The front wheel of each rubber track sits in a fork that slides forward to tension the track. This is the fork's side member, two per fork and four per machine: 600 a year.

Datum: the slide's axis and the rear face of the fork's base plate. The plate is 72 mm wide, 50 high and 8 thick, centred on the axis. The wheel's axle is 118 mm forward and 44 mm below. It is 71.8 mm long, with an M12 thread in each end, and is clamped between the two members, whose inner faces are 72 mm apart. The track wraps the wheel at a radius of 98 mm and passes 54 mm above the slide's axis.

In reverse, the track pulls the axle back with up to 4.8 kN, shared by both sides. It all runs in mud.

The axle lies lower than the slide, so the plate has to step down 44 mm on its way forward. A laser cuts that cranked outline as easily as a straight one, and no bend is needed.

The plate is 6 mm S235. Its rear is 50 mm high, to match the base plate's side, where it is welded on. Each side takes 2.4 kN. At the rear section, bending gives 2,400 × 44 / 2,500 = 42 MPa and direct load 8, so about 50 MPa against a yield of 235.

The front end reaches 24 mm past the axle, well inside the track's wrap. All corners but the two at the rear have a radius of 20 mm. One 13 mm hole takes the axle's bolt.

The plate is flat and has no hand, so one piece serves all four places. It is tumbled, then coated with the fork.

The model, in CadQuery:

```python
"""Fork cheek. x runs forward, y up and z through the thickness; the base plate's rear face is at x = 750, the slide's axis at y = 172."""

import cadquery as cq

CLEAR = {4: 4.5, 6: 6.6, 8: 9, 10: 11, 12: 13}
CARCASS = 16
LUG_H = 14
IDLER_X = 868
IDLER_R = 98
IDLER_Z = IDLER_R + CARCASS + LUG_H
BEAM_T = 6
GUIDE = 50
GUIDE_Z = 172
SLIDE_X = (488, 750)


def make_fork_cheek():
    back, low, top = SLIDE_X[1], GUIDE_Z - GUIDE / 2, GUIDE_Z + GUIDE / 2
    return (
        cq.Workplane("XY")
        .polyline([
            (back, low),
            (back + 25, low),
            (IDLER_X - 30, IDLER_Z - 22),
            (IDLER_X + 24, IDLER_Z - 22),
            (IDLER_X + 24, IDLER_Z + 20),
            (back + 70, top),
            (back, top),
        ])
        .close()
        .extrude(BEAM_T)
        .edges("|Z and (not <X)")
        .fillet(20)
        .moveTo(IDLER_X, IDLER_Z)
        .circle(CLEAR[12] / 2)
        .cutThruAll()
    )


result = make_fork_cheek()
```
